In a solar toy car, a crown gear on the rear axle must keep its place sideways under a motor, and one of these pieces stands at each end of its hub. Taking the deck's top above the axle as datum, the deck is 2.5 mm thick with an opening of 9.9 x 2.4 mm along the car and the motor's flat face on top of it; the 2 mm axle runs in a plywood hanger near each wheel, lies 14.5 mm down and comes up from below with its gear and hangers already on. The hub's end face, about 4.5 mm across, turns 1.4 mm from the opening's mid-plane, should float no more than 0.15 mm each way, and pushes with less than 1 N as the car runs; 40,000 pieces a year.

Because the axle arrives from below with the gear fitted, a closed eye would have to ride up on it and find its opening together with the hangers. The piece is a fork instead, pushed into the deck beforehand and open downward, with a mouth that flares to lead the axle in.

Its notch is 2.8 mm wide, 0.4 mm clear of the axle all round, so it adds no third bearing. The hub's face is wider than the notch and runs against the wood on both sides of it. At under 1 N, bare plywood will do.

Laser-cut from 2.5 mm sheet, the fork's face stands 0.15 mm from the hub. Shoulders 15 mm wide stop it under the deck. The 10 mm tab grips the opening by 0.1 mm and ends 0.2 mm below the deck's top, so it can't lift the motor.

CAD program (CadQuery, mm):

```python
"""Gear fork, lying flat: X runs along the car, Y up from the deck's top, Z through the sheet. DECK_Z and AXLE_Z count from the floor."""

from math import acos, atan, cos, hypot, sin
import cadquery as cq

PLY = 2.5  # basswood three-ply, as gauged for each batch (2.3 to 2.7): the deck's opening follows it in width and place, not in length
LEAD_IN = 0.4  # chamfer on the end of every tab
WHEEL_D = 35
AXLE_Z = WHEEL_D / 2
HANGER_SHOULDER = (2.5, 3)  # width, height
HANGER_EYE_D = 9
DECK_Z = 32  # its top
FORK_TAB = (10, PLY - 0.2)  # length, height: it stays short of the motor's face
FORK_W = 15
FORK_NOTCH = 2.8  # clear of the axle, which runs in the hangers only


def both_sides(half):
    """The whole of a symmetrical outline from one half."""
    return half + [(-x, y) for x, y in half[::-1] if x]


def tab(length, height=PLY):
    """A tab that hangs from the x axis."""
    half = [(length / 2, LEAD_IN), (length / 2, LEAD_IN - height), (length / 2 - LEAD_IN, -height)]
    return cq.Workplane("XY").polyline(both_sides(half)).close().extrude(PLY)


def leg(width):
    """What a hanger and a fork have under the deck: shoulders, and flanks that run tangent into an eye round the axle."""
    drop, edge, eye, knee = DECK_Z - AXLE_Z, width / 2, HANGER_EYE_D / 2, -PLY - HANGER_SHOULDER[1]
    lean = acos(eye / hypot(edge, drop + knee)) - atan((drop + knee) / edge)
    x, h = eye * cos(lean), -drop - eye * sin(lean)
    return (
        cq.Workplane("XY")
        .moveTo(x, h)
        .lineTo(edge, knee)
        .lineTo(edge, -PLY)
        .lineTo(-edge, -PLY)
        .lineTo(-edge, knee)
        .lineTo(-x, h)
        .threePointArc((0, -drop - eye), (x, h))
        .close()
        .extrude(PLY)
    )


half, tip = FORK_NOTCH / 2, -HANGER_EYE_D / 2
mouth = half + 2 * LEAD_IN
notch = (
    cq.Workplane("XY", origin=(0, AXLE_Z - DECK_Z, 0))
    .moveTo(-half, 0)
    .lineTo(-half, tip + half + LEAD_IN)
    .lineTo(-mouth, tip)
    .lineTo(-mouth, tip - 1)  # runs out past the eye
    .lineTo(mouth, tip - 1)
    .lineTo(mouth, tip)
    .lineTo(half, tip + half + LEAD_IN)
    .lineTo(half, 0)
    .threePointArc((0, half), (-half, 0))
    .close()
    .extrude(PLY)
)
fork = (
    leg(FORK_W)
    .union(tab(*FORK_TAB).rotate((0, 0, 0), (0, 0, 1), 180).translate((0, -PLY, 0)))
    .cut(notch)
)

result = fork
```
